A sliding contact carrier is made of a back half and a front half. This part goes between them. Datum: the carrier's middle plane, and X from the first pole.

Both halves cover X −13 to 208 and Y ±20. Copper bridges, eight to each half, are sprung toward the middle with 40 N each. When the carrier closes, they ride onto fixed blades 6 mm thick, centred on the middle plane, whose tips start at Y ±24. The blades should lift every bridge by 0.4 mm; until then the part holds the bridges apart.

Three screws pass through at X 32.5, 97.5 and 162.5, the largest 3.5 mm. Round each, both halves have a pocket 38.8 mm along X and 33 mm high, with a 13 mm boss in its middle.

The carrier snaps along X and stops on rubber; up to 0.9 kN then passes between the halves, which may shift by 0.5 mm at most. Poles are at 400 V, with arcs nearby. Quantity: 6,000 a year.

The lift fixes the thickness: 6 − 2 × 0.4 = 5.2 mm. The outline follows the carrier's and stays 4 mm short of the blades' tips.

BMC insulates between the poles and stands the arcs' heat. It is compression moulded, parted at the back face.

Two ribs on each face, 38.4 × 4 mm and 2.5 mm high, enter the middle screw's pockets at Y ±11, clear of the boss. They leave 0.2 mm at each end, so the halves can shift by little more than 0.4 mm. If the ribs took the whole 0.9 kN, their flat ends, 2 × 2 × 2.5 mm, would see 90 MPa. That is high for BMC, so the screws' clamping must carry most of it; this needs a test.

The three holes are 4.1 mm at their wide end and clear the screws.

The model, in OpenSCAD:

```openscad
// Bridge spacer. Clamped between the carrier's back and front halves, it holds the open bridges apart. Its ribs key both halves together.

$fn = 96;

DRAFT = 0.6;
PLAY = 0.2;  // a side, on moulded and laser-cut faces
PITCH = 65;
POLES = [for (k = [0:3]) k * PITCH];
PARTITIONS = [for (k = [0:2]) POLES[k] + PITCH / 2];
WALL = 3.5;
BAR = 6;
CARRIER_END = 13;
CARRIER_HALF = 20;
BRIDGE_WIDTH = 8.9;
BRIDGE_PAIR = 2 * BRIDGE_WIDTH + PLAY;
SPACER_HALF = BAR / 2 - 0.4;  // the blades lift each bridge by 0.4
SPACER_RIB = [4, 2.5];
SPACER_RIB_Y = 11;
BRIDGE_WINDOW = BRIDGE_PAIR + 1.2;
CARRIER_CORING = [PITCH - BRIDGE_WINDOW - 2 * WALL, 2 * (CARRIER_HALF - WALL)];
CARRIER_HOLE = 3.9;
eps = 0.01;

// A moulded block that narrows upwards from z = 0; its root continues the draft below.
module pad(size, radius, height, root = 0) {
    hull()
        for (x = [-1, 1], y = [-1, 1])
            translate([x * (size[0] / 2 - radius), y * (size[1] / 2 - radius), -root])
                cylinder(h = height + root,
                         r1 = radius + root * tan(DRAFT),
                         r2 = radius - height * tan(DRAFT));
}

// A cutter for a round hole that narrows upwards from z = 0, open at both ends.
module bore(diameter, height) {
    translate([0, 0, -eps])
        cylinder(h = height + 2 * eps,
                 r1 = diameter / 2 + eps * tan(DRAFT),
                 r2 = diameter / 2 - (height + eps) * tan(DRAFT));
}

module rib() {
    pad([CARRIER_CORING[0] - 2 * PLAY, SPACER_RIB[0]], 1, SPACER_RIB[1], root = eps);
}

difference() {
    union() {
        translate([PARTITIONS[1], 0, -SPACER_HALF])
            pad([POLES[3] + 2 * CARRIER_END, 2 * CARRIER_HALF], 1.5, 2 * SPACER_HALF);
        for (side = [0, 1], y = [-SPACER_RIB_Y, SPACER_RIB_Y])
            mirror([0, 0, side])
                translate([PARTITIONS[1], y, SPACER_HALF])
                    rib();
    }
    for (x = PARTITIONS)
        translate([x, 0, -SPACER_HALF])
            bore(CARRIER_HOLE + PLAY, 2 * SPACER_HALF);
}
```
